Over a bag packer's cabinet lies a cover that keeps out dust and fingers, and on which a stand with the weigher is bolted, about 460 N with a full hopper. In mm from the cabinet's middle (x), front (y) and top (z, downward), front and rear panels 597.6 wide carry it on 20 mm flanges at z 1.2, between y 0 and 490; the door on the left begins at z 56 and the side panel on the right at z 55; stand runners above and ribs 40 wide, spot-welded beneath, lie along x −83 and 207, with M6 bolts at y 215 and 320, an M5 earth stud is welded beneath at (−200, 400), and a 16 mm grommet sits at (162, 440). Film posts with inner faces 600 apart bolt to both sides with M8 at y 15, z 33, M4 screws follow at y 446, z 33, and two 22 mm buttons sit on the right at y 85 and 135, z 27; 500 are needed a year.

I make the cover as a plain U, laser-cut from 1.2 mm stainless steel 304 and folded twice. Front and rear panels bring their own flanges, so it needs skirts only at the sides, and there are no corners to weld.

It is 600 mm wide outside, which fills the space between the film posts, and its inside of 597.6 mm fits over the panels. The skirts are 54 mm deep. That leaves 2 mm above the door and 1 mm above the side panel, and puts the two button holes of 22.5 mm midway up the skirt, with 15.75 mm of metal above and below.

Sheet this thin would sag under 460 N by itself. The M6 bolts therefore clamp it between the stand's runners and the ribs, which take the bending. Bolt and screw holes are plain clearance holes of 9, 6.6 and 4.5 mm, and the grommet has its 16 mm hole. The cover is polished after welding.

The part in FreeCAD (millimetres):

```python
"""Top cover.

The origin is at the cabinet's middle, front and top. z points up, so the brief's depths are negative here;
CAB_TOP and POST_BOLT_Z are heights above the floor.
"""

import FreeCAD as App
import Part
from FreeCAD import Vector

UP = Vector(0, 0, 1)
RIGHT = Vector(1, 0, 0)
SIDES = (-1, 1)
CLEAR = {3: 3.4, 4: 4.5, 5: 5.5, 6: 6.6, 8: 9, 10: 10.2, 12: 12.5}
LINE = 62  # x of the weigher's centre plane; stand bolts and cable hole count from it
SHEET = 1.2
CAB_W, CAB_D, CAB_TOP = 600, 490, 980
SKIRT = 54
SIDE_SCREW_Y = (44, CAB_D - 44)
GROMMET_HOLE, BUTTON_HOLE = 16, 22.5
TUBE = 30
POST_BOLT_Z = (846, 947)
BOX_W = 320
STAND_BOLT_Y = (215, 320)
CABLE_HOLE = (100, 440)

# Each place is a point on the outside of the cover and the way out of the sheet
STOP_BUTTON, RESET_BUTTON = [(Vector(CAB_W / 2, y, -SKIRT / 2), RIGHT) for y in (85, 135)]
SKIRT_SCREWS = [(Vector(s * CAB_W / 2, SIDE_SCREW_Y[1], POST_BOLT_Z[1] - CAB_TOP), RIGHT * s) for s in SIDES]
POST_BOLTS = [(Vector(s * CAB_W / 2, TUBE / 2, POST_BOLT_Z[1] - CAB_TOP), RIGHT * s) for s in SIDES]
STAND_BOLTS = [(Vector(LINE + s * (BOX_W - TUBE) / 2, y, 0), UP) for s in SIDES for y in STAND_BOLT_Y]


def rounded_block(width, length, height, corner, radius):
    """A box with its two top edges along y rounded."""
    block = Part.makeBox(width, length, height, corner)
    top = corner.z + height
    edges = [e for e in block.Edges if abs(e.CenterOfMass.z - top) < 1e-4 and e.BoundBox.YLength > length / 2]
    return block.makeFillet(radius, edges)


def drill(shape, places, d, depth):
    """Holes through a sheet of thickness depth, with the tools standing out on both faces."""
    tools = [Part.makeCylinder(d / 2, 3 * depth, point + way * depth, way * -1) for point, way in places]
    return shape.cut(tools)


# Bent sheet, inner radius SHEET
outside = rounded_block(CAB_W, CAB_D, SKIRT, Vector(-CAB_W / 2, 0, -SKIRT), 2 * SHEET)
inside = rounded_block(CAB_W - 2 * SHEET, CAB_D + 20, SKIRT + 10 - SHEET,
                       Vector(-CAB_W / 2 + SHEET, -10, -SKIRT - 10), SHEET)
part = outside.cut(inside)

part = drill(part, POST_BOLTS, CLEAR[8], SHEET)
part = drill(part, SKIRT_SCREWS, CLEAR[4], SHEET)
part = drill(part, STAND_BOLTS, CLEAR[6], SHEET)
part = drill(part, [STOP_BUTTON, RESET_BUTTON], BUTTON_HOLE, SHEET)  # 22 hole
part = drill(part, [(Vector(LINE + CABLE_HOLE[0], CABLE_HOLE[1], 0), UP)], GROMMET_HOLE, SHEET)

result = part
Part.show(result)
```
